- 12,000 a year, six to each bracket that clamps a cooler on a server socket.
- It runs down a stud with 4 mm of M3.5 x 0.6 thread until its lower end stops on the stud's flat shoulder. That end is the datum, Z 0.
- Spring: bore 5.9 mm, outside 9.1 mm; its top pushes up on the nut at Z 25.4, with 25 N loose and 152 N tightened.
- It is fitted from above through the spring, a 6 mm washer and a 5.8 mm hole in the frame, where it needs 0.25 mm of sideways float.
- A crescent ring, 0.64 mm thick, for a 5.55 mm shaft and 4.9 mm groove, stops it under the frame; ring's top at Z 4.2. Pull: 50 N.
- T20 driver (ISO 10664), at least 1.6 mm of grip, 1.5 N m.
- Nothing above Z 32.
- Dry, warm air.

Every feature but the drive is round, so I turn it from free-cutting steel bar in two grips, broach the socket, then tumble and nickel plate it.

The 5.3 mm shank gives the float. Below the groove the tip grows to the ring's 5.55 mm shaft and still passes the spring and the hole. The groove lies over the thread and leaves 0.7 mm of wall; 1.5 N m puts 88 MPa of shear there.

An 8.5 mm head covers most of the spring's wire and ends at Z 29. Its socket is 2.2 mm deep below a turned cup, 1.85 mm of it under the lead-in countersink. A pilot hole goes 0.8 mm deeper for the broach's chips.

The thread is 7 mm long in a 10 mm hole, so the tap has run-out and the stud can't bottom before the tip lands. A 4.1 mm countersunk mouth guides the nut on to the stud.

CAD program (FreeCAD, mm):

```python
"""Sleeve nut."""

import math

import FreeCAD as App
import Part
from FreeCAD import Vector

THREAD_D, PITCH = 3.5, 0.6  # M3.5 stud
THICK = 7
POCKET_DEPTH = 2.4
RELIEF_DEPTH = 1.2
NUT_L, HEAD_D, HEAD_H, HEAD_CHAMFER = 29, 8.5, 3.6, 0.4
CUP_D, CUP_DEPTH = 6.3, 1.8
TORX_A, TORX_B, LOBE_ANGLE = 3.95, 2.85, 13  # ISO 10664 T20: over and between the lobes, half a lobe
TORX_DEPTH = 4  # from the head's top
PILOT_D, PILOT_DEPTH = 2.8, 4.8  # pilot hole with room for the broach's chips
LEAD_D = 3.5  # countersink that leads broach and bit in
SHANK_D = 5.3  # 0.6 of play in the spring
TIP_D, TIP_CHAMFER = 5.55, 0.2  # the clip's 7/32 in shaft; the tip's face is the stop
THREAD_L, BORE_DEPTH, MOUTH_D = 7, 10, 4.1  # blind thread with a mouth that finds the stud
GROOVE_D, GROOVE_W = 4.9, 0.75  # for a crescent ring 5103-21
SPRING_FITTED = 17
WASHER_T = 0.8
CLIP_T = 0.64
TAP_DRILL_D = THREAD_D - PITCH
HEAD_Z = NUT_L - HEAD_H
SPRING_Z = HEAD_Z - SPRING_FITTED
WASHER_Z = SPRING_Z - WASHER_T
FRAME_Z = WASHER_Z + POCKET_DEPTH - THICK
CLIP_Z = FRAME_Z + RELIEF_DEPTH - CLIP_T
UP, DOWN = Vector(0, 0, 1), Vector(0, 0, -1)


def polar(radius, angle):
    return Vector(radius * math.cos(math.radians(angle)), radius * math.sin(math.radians(angle)), 0)


def torx_outline():
    """Six lobes and six flutes, an arc each."""
    flank = (TORX_A + TORX_B) / 4
    edges = []
    for a in range(0, 360, 60):
        start, end = polar(flank, a - LOBE_ANGLE), polar(flank, a + LOBE_ANGLE)
        following = polar(flank, a + 60 - LOBE_ANGLE)
        edges.append(Part.Arc(start, polar(TORX_A / 2, a), end).toShape())
        edges.append(Part.Arc(end, polar(TORX_B / 2, a + 30), following).toShape())
    return Part.Wire(edges)


tip, groove, shank, head = TIP_D / 2, GROOVE_D / 2, SHANK_D / 2, HEAD_D / 2
profile = [
    (0, 0), (tip - TIP_CHAMFER, 0), (tip, TIP_CHAMFER),
    (tip, CLIP_Z), (groove, CLIP_Z), (groove, CLIP_Z + GROOVE_W), (shank, CLIP_Z + GROOVE_W),
    (shank, HEAD_Z), (head, HEAD_Z), (head, NUT_L - HEAD_CHAMFER), (head - HEAD_CHAMFER, NUT_L),
    (0, NUT_L), (0, 0),
]
outline = Part.makePolygon([Vector(x, 0, z) for x, z in profile])
nut = Part.Face(outline).revolve(Vector(0, 0, 0), UP, 360)

# Cup and six-lobe socket in the head
top = Vector(0, 0, NUT_L)
cup_floor = Vector(0, 0, NUT_L - CUP_DEPTH)
nut = nut.cut(Part.makeCylinder(CUP_D / 2, CUP_DEPTH, top, DOWN))
nut = nut.cut(Part.makeCylinder(PILOT_D / 2, PILOT_DEPTH - CUP_DEPTH, cup_floor, DOWN))
nut = nut.cut(Part.makeCone(LEAD_D / 2, 0, LEAD_D / 2, cup_floor, DOWN))
socket = Part.Face(torx_outline()).extrude(Vector(0, 0, TORX_DEPTH))
socket.translate(Vector(0, 0, NUT_L - TORX_DEPTH))
nut = nut.cut(socket)

# Tapped hole in the tip
nut = nut.cut(Part.makeCylinder(TAP_DRILL_D / 2, BORE_DEPTH))
nut = nut.cut(Part.makeCylinder(THREAD_D / 2, THREAD_L))
nut = nut.cut(Part.makeCone(MOUTH_D / 2, 0, MOUTH_D / 2))

result = nut
Part.show(result)
```
